Design the gear that takes motion from a gauge's handwheel shaft to its millimetre counters. It mates with a 24-tooth steel pinion of module 0.4 on a parallel shaft 23.8 mm away. Distances from the cover's inner face are: pinion teeth 0.05 to 3.65 mm, the face of the shaft's bearing 1.0 mm, and a 7.3 mm collar on the shaft 5.1 mm. Between bearing and collar the shaft has a 6.03 mm seat, and the gear must turn with it. The counters run freely, but if they jam, the hand can put 160 N·mm through the teeth. Yearly need: 3,000, running dry indoors.

The centre distance settles the teeth: 23.8 mm less the pinion's 4.8 mm radius leaves 19 mm, which is 95 teeth of module 0.4. I turn the blank from free-cutting brass and hob it; brass runs quietly on a steel pinion without oil.

The toothed rim is 2 mm wide. In a jam the tooth force is 160 / 19 = 8.4 N, or roughly 23 MPa at the tooth root. That rim alone would be a short seat on the shaft, so a 12 mm hub adds 2 mm and the 6 mm bore presses on over 4 mm. The hub goes against the collar, which puts the teeth 1.1 to 3.1 mm from the cover, within the pinion's width. The other face keeps 0.1 mm from the bearing and stops the shaft when the wheel is pulled.

CAD program (CadQuery, mm):

```python
"""Large gear. z = 0 is its toothed face, 1.1 mm from the cover's inner face; +z leads away from the cover, to the hub."""

from math import acos, cos, degrees, pi, radians, sin, tan
import cadquery as cq

MODULE = 0.4
TEETH = 95
BACKLASH = 0.03
PRESSURE = radians(20)

R = MODULE * TEETH / 2
TIP = R + MODULE
ROOT = R - MODULE * 1.25
BASE = R * cos(PRESSURE)

GEAR_WIDTH = 2
HUB_D, HUB_LENGTH = 12, 2
SHAFT_D = 6
EDGE = 0.1


def polar(r, angle):
    return r * cos(radians(angle)), r * sin(radians(angle))


def flank(r, side, turn=0):
    roll = acos(BASE / r)
    half = (pi / 2 - BACKLASH / MODULE) / TEETH + tan(PRESSURE) - PRESSURE - tan(roll) + roll
    return polar(r, turn + side * degrees(half))


def teeth():
    """A gear's outline, with involute flanks and a tooth on +x."""
    middle = (ROOT + TIP) / 2
    outline = cq.Workplane("XY").moveTo(*flank(ROOT, -1))
    for k in range(TEETH):
        turn = k * 360 / TEETH
        if k:
            outline = outline.lineTo(*flank(ROOT, -1, turn))
        outline = (
            outline
            .threePointArc(flank(middle, -1, turn), flank(TIP, -1, turn))
            .threePointArc(polar(TIP, turn), flank(TIP, 1, turn))
            .threePointArc(flank(middle, 1, turn), flank(ROOT, 1, turn))
        )
    return outline.close()


result = (
    teeth()
    .extrude(GEAR_WIDTH)
    .faces(">Z").workplane()
    .circle(HUB_D / 2).extrude(HUB_LENGTH)
    .faces(">Z").edges().chamfer(EDGE)
    .faces(">Z").workplane()
    .hole(SHAFT_D)
)
```
